- Lower half of the case for a satellite receiver with compass, on top of a thin stalk. 10 a year.
- Datum: centre of the case's underside, z up, mm.
- Receiver board: 38 x 38 x 1.6, underside at z = 3.4, holes on a 31 square.
- Its plug socket hangs under the board at x = 11: 4.2 x 10.4, reaching z = 0. It is plugged from below with the case closed.
- A lid, 48 square with 9 mm corners, meets the tray at z = 5. Its locating lip is 44.4 square and 1.5 deep.
- Four 2.2 mm tapping screws come from below, through tray and board, into the lid.
- The stalk is 4 mm in diameter and stops at z = 0. A 1.5 mm cross pin along x, at z = -6, sets the heading.
- The whole head weighs about 30 g; about 20 N in a hard landing (estimate).

The tray has to hold the board, set the compass heading and leave the plug reachable. Sintered nylon makes hub, bosses and slot in one piece without tooling, and it is non-magnetic.

Walls and floor are 1.5 mm. Four bosses, 5.2 mm across, lift the board to 3.4 mm, so its top lies flush with the 5 mm rim and the lid can clamp it. The socket stands in a slot of 4.8 x 11 mm, 0.3 mm clear all round. Because the slot is off centre, the board fits one way only.

Underneath, a cone tapers from 10 to 7 mm over 10 mm. Its 4.2 mm bore leaves room for adhesive and ends at the floor, which stops the stalk. The cross hole takes the pin, so the heading does not depend on how the bond was held while it cured. But the pin also goes in with the tray half a turn round, which puts the compass 180 degrees out: the slot must face the aircraft's nose when the tray is bonded and pinned.

The model, in CadQuery:

```python
"""GPS tray."""

import cadquery as cq

PRINTED_22 = 2.6
PRINT_PLAY = 0.3
EDGE = 0.3
GPS_CASE = 48
GPS_R = 9
GPS_TRAY_H = 5
GPS_WALL = 1.5
GPS_BOARD_Z = 3.4
GPS_SCREWS = 31
GPS_LEAD_X = 11
GPS_HUB = 10
GPS_CONE = (5, 3.5)
STALK_BORE = 4.2
STALK_PIN = 1.5
STALK_PIN_END = 6
GPS_BOSS_D = 5.2
GPS_SOCKET = (4.2, 10.4)
BASE = (True, True, False)

tray = (
    cq.Workplane("XY")
    .box(GPS_CASE, GPS_CASE, GPS_TRAY_H, centered=BASE)
    .edges("|Z")
    .fillet(GPS_R)
    .faces("<Z")
    .edges()
    .fillet(GPS_WALL)
)
pocket = (
    cq.Workplane("XY", origin=(0, 0, GPS_WALL))
    .box(GPS_CASE - 2 * GPS_WALL, GPS_CASE - 2 * GPS_WALL, GPS_TRAY_H, centered=BASE)
    .edges("|Z")
    .fillet(GPS_R - GPS_WALL)
)
bosses = (
    cq.Workplane("XY")
    .rarray(GPS_SCREWS, GPS_SCREWS, 2, 2)
    .circle(GPS_BOSS_D / 2)
    .extrude(GPS_BOARD_Z)
)
tray = (
    tray.cut(pocket)
    .union(bosses)
    .faces("<Z")
    .workplane(origin=(0, 0, 0))
    .rarray(GPS_SCREWS, GPS_SCREWS, 2, 2)
    .hole(PRINTED_22)
)

# the module's socket stands in this slot, so that it fits one way only and is plugged from outside
slot = cq.Workplane("XY", origin=(GPS_LEAD_X, 0, 0)).box(
    GPS_SOCKET[0] + 2 * PRINT_PLAY, GPS_SOCKET[1] + 2 * PRINT_PLAY, 2 * GPS_TRAY_H
)
hub = (
    cq.Workplane("XZ")
    .polyline([(0, 0), (GPS_CONE[0], 0), (GPS_CONE[1], -GPS_HUB), (0, -GPS_HUB)])
    .close()
    .revolve(360, (0, 0, 0), (0, 1, 0))
)
pin = (
    cq.Workplane("YZ", origin=(0, 0, -STALK_PIN_END))
    .circle(STALK_PIN / 2)
    .extrude(GPS_CONE[0], both=True)
)
result = (
    tray.cut(slot)
    .union(hub)
    .faces("<Z")
    .workplane(origin=(0, 0, 0))
    .pushPoints([(0, 0)])
    .cskHole(STALK_BORE, STALK_BORE + 2 * EDGE, 90, depth=GPS_HUB)
    .cut(pin)
)
```
